This is the cup of a forearm prosthesis that holds the wearer's stump. It is fixed inside the forearm's frame. Measure x from the elbow axis toward the wrist; the stump's axis lies 3 mm behind the elbow axis.

- The stump with its lining is 60 mm across to x = 66, 54 mm at 90 and 39 mm at 120, and ends at 137.5.
- The stump's end presses on the front of the cup.
- A strap 38 mm wide, centred at x = 63, must be able to draw the cup tight.
- When the elbow bends to 120 degrees, a 67 mm upper arm must clear the hard rim in front.
- The frame offers M4 screws at x = 105 and 129 on both sides, in the plane of the elbow axis. Its inner faces there lie 34.0 and 31.1 mm from the middle, and the screws reach 6.5 mm past them.
- A lifted load puts 6 N m into the cup, besides the arm's own weight.
- Sweat must get out; skin and lining must not catch.
- 40 a year, fitted by hand.

The cup has to be stiff at its closed end and yield under the strap. Sintered PA12 with a 2.5 mm wall does both, and at 40 a year no mould would pay. It is printed mouth up.

Four slits, 4 mm wide, run from the rim to x = 86, just past the strap's edge at 82. They end in solid wall there, so they close as wedges, and their sides meet first at the rim: at x = 14 on the back pair and about 41 on the front pair. Under the strap's middle, 23 mm from their ends, each back slit has then closed by 4 x 23/72 = 1.3 mm and each front one by 4 x 23/45 = 2.0 mm. That takes about 7 mm off the girth, 2 mm off the diameter, which tightens the cup on a stump that fills it; one that has shrunk by more needs a thicker sock. They lie on the diagonals, with a 5 mm wide vent in line with each, so the front stays whole where the stump presses.

The front rim is cut away at 33 degrees, back to about x = 59 at the crest. The sides can stay longer, because the round upper arm curves away from them.

Bosses of 11 mm diameter reach out to the frame's faces, joined in pairs by a 3 mm web. Their holes for M4 inserts are 7.2 mm deep, which clears the screws' ends and leaves over 2 mm of wall to the limb. Rim, slits and vents are rounded to 0.9 mm, and the slits' corners at the rim to 3 mm.

The model, in CadQuery:

```python
"""Socket. Round its own axis."""

import math
import cadquery as cq

FAR = 120
SOCKET_SCREWS = ((105, 41.5), (129, 38.6))  # x, and y of the head
SOCKET_GRIP, SOCKET_INSERT_DEPTH = 7.5, 7.2  # over 2 mm of wall stay between each insert's hole and the limb
SOCKET_R = 32.5
SOCKET_WALL, SOCKET_X = 2.5, (14, 66, 140)  # rim, end of the straight and end of the cup
SOCKET_CURVE = ((90, 29.5), (120, 22))
SOCKET_TRIM, SOCKET_TRIM_ANGLE, SOCKET_TRIM_R = 3, 33, 20  # the front is cut away for a 67 mm upper arm at full bend: height at the rim, slope, corner
SOCKET_DROP = 3  # its axis lies so far behind the forearm's, which lets the buckle pass under the frame's rim
SOCKET_SLITS, SLIT_END, SLIT_W = (50, 130, 230, 310), 86, 4  # let the strap draw the socket in: angles from the front
VENT_X, VENT_W = (97, 122), 5  # in line with the slits: the front, where the stump's end presses, stays closed
SOCKET_EDGE_R, SOCKET_CORNER_R = 0.9, 3  # on the rim, the slits and the vents
SOCKET_BOSS, SOCKET_WEB = (5.5, 20), 3  # radius and length of the inserts' bosses; web between them


def polar(angle, r, about=(0, 0)):
    return about[0] + r * math.cos(math.radians(angle)), about[1] + r * math.sin(math.radians(angle))


SOCKET_INSERT_PLACES = [
    cq.Plane(origin=(x, s * (y - SOCKET_GRIP), SOCKET_DROP), normal=(0, s, 0))
    for s in (1, -1)
    for x, y in SOCKET_SCREWS
]


def socket_body(wall):
    rim, waist, end = SOCKET_X
    r = SOCKET_R - wall
    curve = [(x, y - wall) for x, y in SOCKET_CURVE]
    return (
        cq.Workplane("XY")
        .moveTo(end - wall, 0)
        .lineTo(rim - 1, 0)
        .lineTo(rim - 1, r)
        .lineTo(waist, r)
        .spline([*curve, (end - wall, 0)], tangents=[(1, 0), (0, -1)], includeCurrent=True)
        .close()
        .revolve(360, (0, 0, 0), (1, 0, 0))
    )


boss_r, boss_l = SOCKET_BOSS
(near, _), (far, head) = SOCKET_SCREWS
reach = head - SOCKET_GRIP - 2
bosses = cq.Workplane("XY", origin=((near + far) / 2, 0, SOCKET_DROP)).box(far - near, 2 * reach, SOCKET_WEB)
for place in SOCKET_INSERT_PLACES:
    bosses = bosses.union(cq.Workplane(place).circle(boss_r).extrude(-boss_l))
bosses = bosses.cut(socket_body(SOCKET_WALL / 2))

socket = socket_body(0).cut(socket_body(SOCKET_WALL))

heel = (SOCKET_X[0], SOCKET_TRIM)
tangent = SOCKET_TRIM_R * math.tan(math.radians(90 - SOCKET_TRIM_ANGLE) / 2)  # from the heel to the ends of its rounding
trim = (
    cq.Workplane("XZ")
    .moveTo(SOCKET_X[0], -FAR)
    .lineTo(heel[0], heel[1] - tangent)
    .tangentArcPoint(polar(SOCKET_TRIM_ANGLE, tangent, heel), relative=False)
    .lineTo(*polar(SOCKET_TRIM_ANGLE, FAR, heel))
    .lineTo(0, FAR)
    .lineTo(0, -FAR)
    .close()
    .extrude(FAR, both=True)
)
socket = socket.cut(trim)

for (start, end), width in (((0, SLIT_END), SLIT_W), (VENT_X, VENT_W)):
    for angle in SOCKET_SLITS:
        slit = (
            cq.Workplane("XY")
            .transformed(rotate=(angle, 0, 0))
            .center((start + end) / 2, 0)
            .slot2D(end - start, width)
            .extrude(FAR)
        )
        socket = socket.cut(slit)

socket = (
    socket.edges()
    .filter(lambda e: e.geomType() == "LINE" and e.Length() < 2 * SOCKET_WALL and e.Center().x < SOCKET_X[1] - 1)
    .fillet(SOCKET_CORNER_R)
)

rims = socket.faces().filter(lambda f: f.Area() < SLIT_END * SOCKET_WALL)  # the narrow faces across the wall
wall_edges = socket.faces().filter(lambda f: f.Area() >= SLIT_END * SOCKET_WALL).edges().vals()
socket = rims.edges().filter(lambda e: any(e.isSame(w) for w in wall_edges)).fillet(SOCKET_EDGE_R)

socket = socket.union(bosses)
for place in SOCKET_INSERT_PLACES:
    socket = socket.cut(cq.Workplane(place).circle(5 / 2).extrude(-SOCKET_INSERT_DEPTH))  # M4 inserts

result = socket
```
